- Lets a 0.5 mL microtube run in a centrifuge place made for 1.5 mL tubes.
- The rotor's hole is 11.0 mm across, tilted 36°, with a flat seat of 13.6 mm round its mouth.
- 9 to 14 mm below that seat, a ring on the outer side backs whatever hangs in the hole. At 7000 rpm the adapter must lean on it.
- The 0.5 mL tube hangs by its rim in a hole of nominally 8.1 mm, and its lower end must be free to stick out.
- Dropped in and lifted out by hand; washed in mild detergent or wiped with 70% ethanol.
- 240,000 a year, eight with each machine.

What is needed is a sleeve with the outside of a 1.5 mL tube and the bore for a smaller one. Polypropylene stands detergent and ethanol, and at 240,000 a year a multi-cavity injection mould suits it.

A collar 13 mm across and 1.2 mm thick hangs on the rotor's seat. Below it the body is 10.8 mm across, 0.2 mm less than the hole, and narrows slightly for draft. It is 16 mm long, so it passes the whole backing ring, which ends at 14 mm, and the load goes there.

The bore tapers from 8.3 mm to 8.0 mm, round the nominal 8.1, and is open below for the tube's tip. A chamfer at the top guides the tube in. Both tapers run the same way, so the wall stays near 1.2 mm throughout and cools evenly. The mould parts under the collar, with the bore's pin in the upper half.

The part in build123d (millimetres):

```python
"""Large adapter."""

import math
from build123d import *

TUBE_D = 10.8
TUBE_RIM_D = 13
TUBE_RIM_T = 1.2


def tan(degrees):
    return math.tan(math.radians(degrees))


def turned(*points, blends=None):
    """A profile turned about z; blends gives the radius at some of its corners."""
    with BuildPart() as body:
        with BuildSketch(Plane.XZ) as profile:
            Polygon(*points, align=None)
            for corner, radius in (blends or {}).items():
                fillet(profile.vertices().sort_by_distance((*corner, 0))[0], radius)
        revolve(axis=Axis.Z)
    return body.part


mouth = 8.3
end = 8
length = 16

result = turned((mouth / 2 + 0.5, TUBE_RIM_T), (TUBE_RIM_D / 2, TUBE_RIM_T), (TUBE_RIM_D / 2, 0), (TUBE_D / 2, 0), (TUBE_D / 2 - length * tan(0.6), -length),
              (end / 2, -length), (mouth / 2, TUBE_RIM_T - 0.5))
```
